Where the dust bin of a robot vacuum meets the suction channel, the joint has to be airtight each time the bin is pushed home.

- Channel and bin have the same opening, 72 mm wide and 15 mm high with 4 mm corners, in line with each other.
- The two faces are flat and parallel, 2.4 mm apart with the bin latched. A hard push closes the gap by another 0.6 mm for a moment.
- Round the opening the channel's face is free for 30 mm to each side, 6 mm below and 5 mm above.
- The bin moves square to the faces. The part stays on the channel when the bin is out.
- Suction inside: 1300 Pa.
- It may push back with 6 N at most when latched.
- Dust and hair pass through; nothing may catch on an inner edge.
- Quantity: 500,000 a year.

A face that closes square on another needs only a soft frame between them. I cut it from soft closed-cell EPDM sponge with an adhesive back. Closed cells matter, because open foam would let air through its body.

The thickness is 3.3 mm, squeezed to 2.4 mm: 27 %. The sponge then presses with about 10 kPa, well above the 1.3 kPa of suction. A hard push takes it to about 45 % for a moment.

The frame is 3 mm wide, which makes it 78 × 21 mm outside. Its area is about 530 mm², and 530 mm² × 10 kPa = 5.3 N, inside the 6 N allowed. A much wider frame would exceed that. So would a common grade of this sponge: it takes some 15 to 35 kPa at about this squeeze, which makes 8 to 19 N. The order must therefore ask for a soft grade that takes 11 kPa at most at 27 %.

The inner edge follows the opening exactly, corners included, so no ledge collects hair. A steel-rule die cuts the flat outline and the hole from sheet.

The model, in CadQuery:

```python
"""Mouth seal, lying flat: x is the height above the floor that the robot stands on, y runs across the opening from its middle, z is the thickness."""

import cadquery as cq

MOUTH_X, MOUTH_Z, MOUTH_R, SEAL_W, SEAL_T = 36, (18, 33), 4, 3, 3.3


def mouth(grow=0):
    return (
        cq.Workplane("XY", origin=(sum(MOUTH_Z) / 2, 0, 0))
        .rect(MOUTH_Z[1] - MOUTH_Z[0] + 2 * grow, 2 * (MOUTH_X + grow))
        .extrude(SEAL_T)
        .edges("|Z")
        .fillet(MOUTH_R + grow)
    )


def make_mouth_seal():
    return mouth(SEAL_W).cut(mouth())


result = make_mouth_seal()
```
